A robot hand for mine work carries a 220 g camera beside its palm. Your part holds the camera and also anchors the two leads that come along the arm, so that their 15 N pull never reaches a plug.

Coordinates: z along the hand from the tool face, x and y across, zero on the axis. The hand's base offers a flat underside at z = 14, out to a radius of 58 mm, with two M4 threads, 7 mm deep, at x = -50, y = ±8. Below it, a ring of 43 mm radius is in the way. The camera's back is at x = -76, with M3 threads 6 mm deep at y = 0, z = 39 and 57. The hand's cover comes out to x = -72 from z = 38 upward. Each lead's clip hangs from an M4 screw, driven from below, at x = -60, y = ±26.

It gets wet and is knocked against rock. Quantity: one a year.

Base and camera faces stand at right angles, so one bend joins them. I use 5052 sheet, 3.04 mm thick, laser-cut, folded, tumbled and coated. It carries far more than a 220 g camera needs, and stands up to knocks.

The foot lies under the base and ends at x = -44, 1 mm from the ring. The upright is 30 mm wide and rises to z = 65, past the upper camera screw. Its inner face is at x = -73, which leaves 1 mm to the cover. Ordinary screw heads wouldn't fit there, so the two M3 holes are countersunk from that side.

For the leads, the foot grows two wings, out to y = ±33.5. They begin at x = -68, just clear of the bend, so the fold stays 30 mm wide and simple. Each wing has a 5.4 mm hole for a pressed-in M4 nut, because 3 mm of soft sheet is thin for a thread that is undone at every change of hand.

The part in FreeCAD (millimetres):

```python
"""Hand camera bracket. The two wings of its foot carry the clips that take the pull of the two leads"""

import FreeCAD as App
import Part
from FreeCAD import Vector

THIN = 2.28
SHEET = 3.04
PLATE_5 = 4.76
BEND_R = {THIN: 2.5, SHEET: 4, PLATE_5: 6.5}
CLEAR = {2.5: 2.9, 3: 3.4, 4: 4.5, 5: 5.5, 6: 6.6, 8: 9, 10: 11}
COUPLING_H = 14
HAND_CAMERA_X, HAND_CAMERA_Z, HAND_CAMERA_HOLES = -76, 48, [(-50, -8), (-50, 8)]
LEAD_CLIP_AT = (-60, 26)
X, Z = Vector(1, 0, 0), Vector(0, 0, 1)


def slab(points, z0, z1):
    """Extrudes an outline of (x, y) from z0 to z1; a third number is the radius at that corner."""
    outline = [Vector(p[0], p[1], z0) for p in points]
    shape = Part.Face(Part.makePolygon(outline + outline[:1])).extrude(Z * (z1 - z0))
    for p in points:
        if len(p) > 2:
            middle = Vector(p[0], p[1], (z0 + z1) / 2)
            corner = [e for e in shape.Edges if e.CenterOfMass.distanceToPoint(middle) < 1e-4]
            shape = shape.makeFillet(p[2], corner)
    return shape


def fold(path, t, width):
    """Bent sheet: path is its outer face in (x, z), running down and then along +x, with the metal on its left."""
    (x0, top), (_, bottom), (x1, _) = path
    r = BEND_R[t]
    profile = [
        (x0, top), (x0, bottom, r + t), (x1, bottom),
        (x1, bottom + t), (x0 + t, bottom + t, r), (x0 + t, top),
    ]
    return slab(profile, -width / 2, width / 2).rotated(Vector(0, 0, 0), X, 90)


def holes(d, depth, spots, z_dir):
    """Cutters that go in from the face at spots; z_dir points out of the face."""
    return [Part.makeCylinder(d / 2, depth, p, z_dir * -1) for p in spots]


def countersinks(m, depth, spots, z_dir):
    """For ISO 10642 heads."""
    heads = [Part.makeCone(1.12 * m, 0.12 * m, m, p, z_dir * -1) for p in spots]
    return holes(CLEAR[m], depth, spots, z_dir) + heads


HAND_CAMERA_TAPS = [Vector(0, 0, z) for z in (-9, 9)]
LEAD_CLIPS = [Vector(LEAD_CLIP_AT[0], side * LEAD_CLIP_AT[1], COUPLING_H - SHEET) for side in (1, -1)]

foot, back, wing = COUPLING_H - SHEET, LEAD_CLIP_AT[0] - 8, LEAD_CLIP_AT[1] + 7.5
bracket = fold([(HAND_CAMERA_X, HAND_CAMERA_Z + 17), (HAND_CAMERA_X, foot), (-44, foot)], SHEET, 30)
wings = slab([(back, -wing, 7.5), (-47, -wing, 3), (-47, wing, 3), (back, wing, 7.5)], foot, COUPLING_H)
bracket = bracket.fuse(wings).removeSplitter()

cutters = holes(CLEAR[4], SHEET, [Vector(x, y, COUPLING_H) for x, y in HAND_CAMERA_HOLES], Z)
cutters += holes(5.4, SHEET, LEAD_CLIPS, Z * -1)
cutters += countersinks(3, SHEET, [Vector(HAND_CAMERA_X + SHEET, 0, HAND_CAMERA_Z) + p for p in HAND_CAMERA_TAPS], X)
for cutter in cutters:
    bracket = bracket.cut(cutter)

result = bracket.removeSplitter()
Part.show(result)
```
